Two hardened steel jaws slide in opposite directions in this part, which closes the top of an electric gripper. All sizes are from the middle of its underside, y along the travel.

- Jaws at x ±7.75, soles at z 4: foot 8.5 wide and 3.94 high, neck 3.94 wide, 35.5 long, 20 mm stroke. They must slide without lubrication points and with under 0.1 mm of play.
- Pinion between them at (0, 4.71): 9 mm over its tips, top at z 7.8.
- Ring below the pinion: spigot 13.98 across, 2 high.
- Housing: outline 34 x 56, radius 2; M3 at (0, ±22); 2 mm dowels at (-14.5, -24.5), (14.5, 24.5).
- Gearbox: M2.5 at (7.5, ±19.4), (-7.5, 19.4); 2 mm dowel at (0, -17), standing 5 high.
- Stop pins, 2 mm, at (±8.75, 0), reaching z 5.
- Fingers sweep at z 11. No fastener may show on top.
- Each jaw: 100 N along y at z 33, 2 N m about y, 200 N down.
- 1,500 a year.

The jaws need a hard, true track in a part only 10.5 mm high. It is milled from 7075-T6, with both tracks cut in one clamping so that they stay parallel, then hard anodised as the running surface.

Each T-slot is 9 x 4 mm at the foot and 4 mm at the neck. In the foot's height and the neck's width that is 0.06 mm of play, of which the coating takes about 0.025 mm. Mouths flare by 0.3 mm to lead the jaws in.

The same coating would close the ring's 14 mm seat to 13.975 mm, too tight for the 13.98 mm spigot, and would tighten the 2 mm pin holes and the threads. Seat, pin holes and threads are therefore masked before anodising, which leaves the spigot 0.02 mm of play.

The lips over the feet are 2.5 mm thick. The 2 N m rolls a foot against its lip with about 2,000 / 7 = 290 N. Spread along the jaw, this bends the lip to some 20 MPa, so local contact has ample reserve.

The 6.5 mm web between the slots takes the M3 threads and the gearbox dowel from below. The pinion's pocket, 9.6 mm across, is wider than the web and so opens into both slots, where the racks run. It stops 2.3 mm short of the top, which stays closed.

The part in CadQuery (millimetres):

```python
"""Guide, hard anodised with the ring's seat, the pin holes and the threads masked."""

from math import pi, radians, tan
import cadquery as cq

THICK, WIDE, CORNER_R = 34, 56, 2
GUIDE_H = 10.5
SEAM, EDGE, LEAD_IN = 0.2, 0.4, 0.3
PITCH = {1.6: 0.35, 2: 0.4, 2.5: 0.45, 3: 0.5, 4: 0.7, 10: 1}
PIN_D, PIN_L, LONG_PIN_L = 2, 5, 8
GUIDE_THREAD = 6.8
DOWEL_SEAT = 2.8
GUIDE_SCREWS = [(0, -22), (0, 22)]
GUIDE_DOWELS = [(-14.5, -24.5), (14.5, 24.5)]
TRACK_X, FLOOR = 7.75, 4
SLOT_W, SLOT_H, NECK_SLOT = 9, 4, 4
STOP_PIN = (-8.75, 0)  # under the jaw at x -7.75; the other pin lies opposite
RACK_M = 0.5
PINION_Y = 3 * pi * RACK_M  # three rack teeth off the middle: the gearbox's worm wheel gets its room, and both jaws stay alike
SHAFT_LIP_D = 9.6
CARRIER_SCREWS = [(7.5, -19.4), (7.5, 19.4), (-7.5, 19.4)]  # beside worm and motor, so the gearbox comes off whole
CARRIER_DOWEL = (0, -17)  # long, so that it enters the guide before the pinion meets the racks
SPIGOT_D = 14
SPIGOT_SEAT = 2.1
PINION_POCKET = 8.2


def drill_depth(m, depth):
    """Depth at full diameter of the core hole under a thread of that depth."""
    return round(depth + 1.5 * PITCH[m] + 0.1, 1)


def blind_hole(d, depth, m=0, thread=0):
    """A hole up from z = 0 that ends in a 140 degree point, with a thread M m at its mouth."""
    point = d / 2 * tan(radians(20))
    mouth = [(m / 2, 0), (m / 2, thread), (d / 2, thread)] if m else [(d / 2, 0)]
    return (
        cq.Workplane("XZ")
        .polyline([(0, 0), *mouth, (d / 2, depth), (0, depth + point)])
        .close()
        .revolve(360, (0, 0), (0, 1))
    )


def tapped(m, depth):
    return blind_hole(m - PITCH[m], drill_depth(m, depth), m, depth)


def sink(body, tool, spots):
    """Sinks a hole into the underside of the body at each spot."""
    for x, y in spots:
        body = body.cut(tool.translate((x, y, 0)))
    return body


def mirrored(half):
    """Corners (x, y) of an outline from its half on one side of x = 0."""
    return half + [(-x, y) for x, y in half[::-1]]


def t_slot(grow=0):
    """Corners of the T-slot's outline, moved outward by grow on every side."""
    wide, neck = SLOT_W / 2 + grow, NECK_SLOT / 2 + grow
    shoulder = FLOOR + SLOT_H + grow
    return mirrored([(wide, FLOOR - grow), (wide, shoulder), (neck, shoulder), (neck, GUIDE_H + 1 + grow)])


guide = (
    cq.Workplane("XY")
    .box(THICK, WIDE, GUIDE_H, centered=(True, True, False))
    .edges("|Z").fillet(CORNER_R)
    .faces(">Z").edges().chamfer(EDGE)
    .faces("<Z").edges().chamfer(SEAM)
)

# Two T-slots, flared at their mouths
for x in (-TRACK_X, TRACK_X):
    slot = cq.Workplane("XZ", origin=(x, 0, 0)).polyline(t_slot()).close().extrude(WIDE, both=True)
    guide = guide.cut(slot)
    for side in (-1, 1):
        plane = cq.Plane(origin=(x, side * (WIDE / 2 - LEAD_IN), 0), xDir=(-side, 0, 0), normal=(0, side, 0))
        mouth = (
            cq.Workplane(plane)
            .polyline(t_slot()).close()
            .workplane(offset=LEAD_IN)
            .polyline(t_slot(LEAD_IN)).close()
            .loft(ruled=True)
        )
        guide = guide.cut(mouth)

# Seat of the bearing ring, and the pinion's pocket, which opens into both slots
seat = (
    cq.Workplane("XZ", origin=(0, PINION_Y, 0))
    .polyline([
        (0, 0), (SPIGOT_D / 2 + LEAD_IN, 0), (SPIGOT_D / 2, LEAD_IN), (SPIGOT_D / 2, SPIGOT_SEAT),
        (SHAFT_LIP_D / 2, SPIGOT_SEAT), (SHAFT_LIP_D / 2, PINION_POCKET), (0, PINION_POCKET),
    ])
    .close()
    .revolve(360, (0, 0), (0, 1))
)
guide = guide.cut(seat)

# Everything is fastened from below
guide = sink(guide, tapped(3, GUIDE_THREAD), GUIDE_SCREWS)
guide = sink(guide, blind_hole(PIN_D, DOWEL_SEAT), GUIDE_DOWELS)
guide = sink(guide, blind_hole(PIN_D, DOWEL_SEAT + LONG_PIN_L - PIN_L), [CARRIER_DOWEL])
guide = sink(guide, cq.Workplane("XY").circle(2.5 / 2).extrude(FLOOR), CARRIER_SCREWS)
guide = sink(guide, cq.Workplane("XY").circle(PIN_D / 2).extrude(FLOOR), [STOP_PIN, (-STOP_PIN[0], -STOP_PIN[1])])

result = guide
```
